- Keeps dirt out of the screw pocket under a plastic valve, and comes off for service with a flat blade.
- Datum: the foot's flat end face, 40 mm across.
- Pocket: 25 mm bore with a chamfered mouth and a snap groove 0.15 mm deep, from 1.2 to 1.65 mm inside.
- Screw head: nearest point 6.8 mm inside the face.
- Moulding pockets round the bore, from 29 to 35.6 mm in diameter, should be hidden too.
- No working load beyond knocks and vibration; damp plant rooms, 0 to 60 °C.
- 5,000 a year.

A soft snap fit is enough, so the cap is one HDPE moulding with no separate fastener.

A 38 mm flange, 1.5 mm thick, hides the moulding pockets. If it lay flat on the foot, a blade could not get under it. A shoulder 32 mm across therefore holds the rim 1.5 mm off the face, which leaves a slot 3 mm deep all round.

The hollow plug reaches 5 mm into the pocket and stays 1.8 mm clear of the screw. It is 0.05 mm oversize, and its bead stands 0.15 mm high to match the groove. A bead this low strips from the mould without a slide. It holds lightly, which suits a cap that carries nothing and has to come off again.

The part in CadQuery (millimetres):

```python
"""Bottom cap, plug upward. z = 0 is its outer face; the foot's end face lies at z = 3."""

import cadquery as cq

PLAY, TIGHT, BARB = 0.2, 0.05, 0.2  # slant of the walls; press fit; bead()'s usual height, for which this cap takes PLUG_BARB
POCKET_D = 25
PLUG_D, PLUG_T, PLUG_H, PLUG_BARB, PRY_GAP, PRY_DEPTH = 38, 1.5, 5, 0.15, 1.5, 3  # bottom cap, and the gap for a blade under its rim


def bead(r, mouth, inward, barb=BARB):
    """Wall of a cap's skirt or of its seat, from the mouth inward: lead-in, throat and bead."""
    return [(r + barb * rise, mouth + inward * barb * depth) for rise, depth in ((1, 0), (0, 3), (0, 5), (1, 8), (1, 11), (0, 14))]


seat, rim, mouth = (POCKET_D + TIGHT) / 2, PLUG_D / 2, PLUG_T + PRY_GAP
cap = (
    cq.Workplane("XZ")
    .polyline([  # a shoulder holds the rim off the foot
        (0, 0), (rim - PLAY, 0), (rim, PLUG_T), (rim - PRY_DEPTH, PLUG_T), (rim - PRY_DEPTH - PLAY, mouth),
        *bead(seat, mouth, 1, PLUG_BARB), (seat - 0.4, mouth + PLUG_H), (seat - PLUG_T + PLAY, mouth + PLUG_H), (seat - PLUG_T, PLUG_T), (0, PLUG_T),
    ])
    .close()
    .revolve(360, (0, 0), (0, 1))
)

result = cap
```
